- In the lift and knee joints of a robot's leg, this part takes the torque of a plastic gear disc outside the link to a wheel inside it.
- Datum: middle plane between the link's plates, positive towards the disc.
- Two ball bearings, bore 4 mm, inner ring 5.4 mm across, 2.5 mm wide. Their inner faces are at ±11.4.
- Disc hub: rests on the outer side of the bearing at 13.9. Its socket is 4.02 mm with a flat 1.61 mm from the axis, and ends at 19.6 in a 1.1 mm wall with a 2.2 mm hole.
- Wheel: 46 teeth, module 0.5, 20 degrees, axis 16.5 mm away. It lies between -5.8 and 0, or between -5.2 and -0.7, depending on the joint.
- Torque: 0.5 N m with the motor stalled, both ways.
- Open, greased, indoors. 24 a year.

One shaft for both kinds of joint is worth having, so its teeth run from -6 to 0 and cover either wheel. The centre distance leaves 20 teeth. Their force is 0.5 / 0.005 = 100 N, about 140 MPa at the root on the narrower wheel, so the shaft is 42CrMo4 with the teeth cut in one piece.

The journals are 4 mm, with 5 mm shoulders that touch only the inner rings. At the disc end the shoulder sits at 11.4. An M2 screw in the shaft's end draws the hub, the ring and the shoulder together, and that fixes the shaft lengthwise. The other shoulder stops 0.15 mm short of its bearing, so the two never bind.

The disc drives through a flat 1.6 mm from the axis. The shaft ends 0.3 mm before the hub's wall, so the screw pulls on the hub and not on the shaft's end.

It is turned and tapped, milled for the flat, then hobbed.

The model, in CadQuery:

```python
"""Input shaft."""

import math
import cadquery as cq

SHEET = 2
LEAD_IN = 0.3
PITCH = {2: 0.4, 2.5: 0.45, 3: 0.5, 4: 0.7}
TAP_DEPTH, DRILL_DEPTH = 6, 7.5
POT_BORE = 8


class Teeth:
    def __init__(self, number, module=0.5, angle=20, backlash=0.03):
        self.number, self.module, self.angle, self.backlash = number, module, angle, backlash


INPUT_TEETH = Teeth(20)


def tip_d(teeth):
    return teeth.module * (teeth.number + 2)


JOURNAL_D = 4
SHAFT_D = 5
SHAFT_FLANGE = 0.6
BEARING_W = 2.5
SHAFT_PLAY = 0.15
LINK_GAP = 24
INNER = LINK_GAP / 2
OUTER = INNER + SHEET
SHAFT_FACE = INNER - SHAFT_FLANGE
SHAFT_END = SHAFT_FACE - SHAFT_PLAY
FAR_FROM = -6
FAR_TO = 0
DISC_HUB_FROM = SHAFT_FACE + BEARING_W
DISC_TO = OUTER + 6.7
DISC_FLOOR = 1.1
SHAFT_FLAT = 1.6
INPUT_SHAFT = [(JOURNAL_D, -OUTER, -SHAFT_END), (SHAFT_D, -SHAFT_END, FAR_FROM), (tip_d(INPUT_TEETH), FAR_FROM, FAR_TO),
               (SHAFT_D, FAR_TO, SHAFT_FACE), (JOURNAL_D, SHAFT_FACE, DISC_TO - DISC_FLOOR - 0.3)]
SHAFT_FLAT_FROM = DISC_HUB_FROM - 0.2


def sin(degrees):
    return math.sin(math.radians(degrees))


def cos(degrees):
    return math.cos(math.radians(degrees))


def polar(radius, angle):
    return radius * cos(angle), radius * sin(angle)


def outline(steps):
    """The (radius, z) corners of a stepped piece, with a lead-in on each outer corner whose step is higher than two lead-ins."""
    points = []
    for k, (d, start, end) in enumerate(steps):
        r = d / 2
        before, after = (steps[j][0] / 2 if 0 <= j < len(steps) else 0 for j in (k - 1, k + 1))
        lead = [min(LEAD_IN, (end - start) / 4) if r - other > 2 * LEAD_IN else 0 for other in (before, after)]
        points += [(r - lead[0], start), (r, start + lead[0]), (r, end - lead[1]), (r - lead[1], end)]
    return list(dict.fromkeys(points))


def section(steps):
    """Half the section of a stepped piece, to revolve about z."""
    start, end = steps[0][1], steps[-1][2]
    return cq.Workplane("XZ").polyline(outline(steps) + [(0, end), (0, start)]).close()


def tooth_gaps(teeth, start, end):
    """The gaps of an involute spur gear that has a tooth on +x."""
    pitch_r, step = teeth.module * teeth.number / 2, 360 / teeth.number
    base_r, root_r, out_r = pitch_r * cos(teeth.angle), pitch_r - 1.25 * teeth.module, pitch_r + 1.1 * teeth.module

    def involute(r):
        angle = math.acos(base_r / r)
        return math.degrees(math.tan(angle) - angle)

    def half_gap(r):
        return step / 4 + math.degrees(teeth.backlash / 2 / pitch_r) + involute(r) - involute(pitch_r)

    low_r = max(base_r, root_r)
    mid_r = (low_r + out_r) / 2
    gap = (
        cq.Workplane("XY", origin=(0, 0, start))
        .moveTo(*polar(low_r, -half_gap(low_r)))
        .threePointArc(polar(mid_r, -half_gap(mid_r)), polar(out_r, -half_gap(out_r)))
        .threePointArc((out_r, 0), polar(out_r, half_gap(out_r)))
        .threePointArc(polar(mid_r, half_gap(mid_r)), polar(low_r, half_gap(low_r)))
        .lineTo(*polar(root_r, half_gap(low_r)))
        .lineTo(*polar(root_r, -half_gap(low_r)))
        .close()
        .extrude(end - start)
        .val()
    )
    return cq.Workplane("XY").polarArray(0, step / 2, 360, teeth.number).eachpoint(lambda loc: gap.moved(loc))


def flat_cut(flat, start, end):
    """What the mill takes off a shaft for a flat on +x."""
    return cq.Workplane("XY", origin=(flat, 0, start)).box(POT_BORE, POT_BORE, end - start, centered=(False, True, False))


def tapped(size, depth=TAP_DEPTH, drilled=DRILL_DEPTH):
    """A blind tapped hole that runs down from z = 0."""
    drill = cq.Workplane("XY").circle((size - PITCH[size]) / 2).extrude(-drilled)
    return cq.Workplane("XY").circle(size / 2).extrude(-depth).union(drill)


def toothed(steps, teeth):
    """The step that carries the teeth: its first and last z."""
    return next((start, end) for d, start, end in steps if d == tip_d(teeth))


def gear(steps, teeth):
    start, end = toothed(steps, teeth)
    return section(steps).revolve(360, (0, 0, 0), (0, 1, 0)).cut(tooth_gaps(teeth, start, end))


end = INPUT_SHAFT[-1][2]
result = (
    gear(INPUT_SHAFT, INPUT_TEETH)
    .cut(flat_cut(SHAFT_FLAT, SHAFT_FLAT_FROM, end))
    .cut(tapped(2).translate((0, 0, end)))
)
```
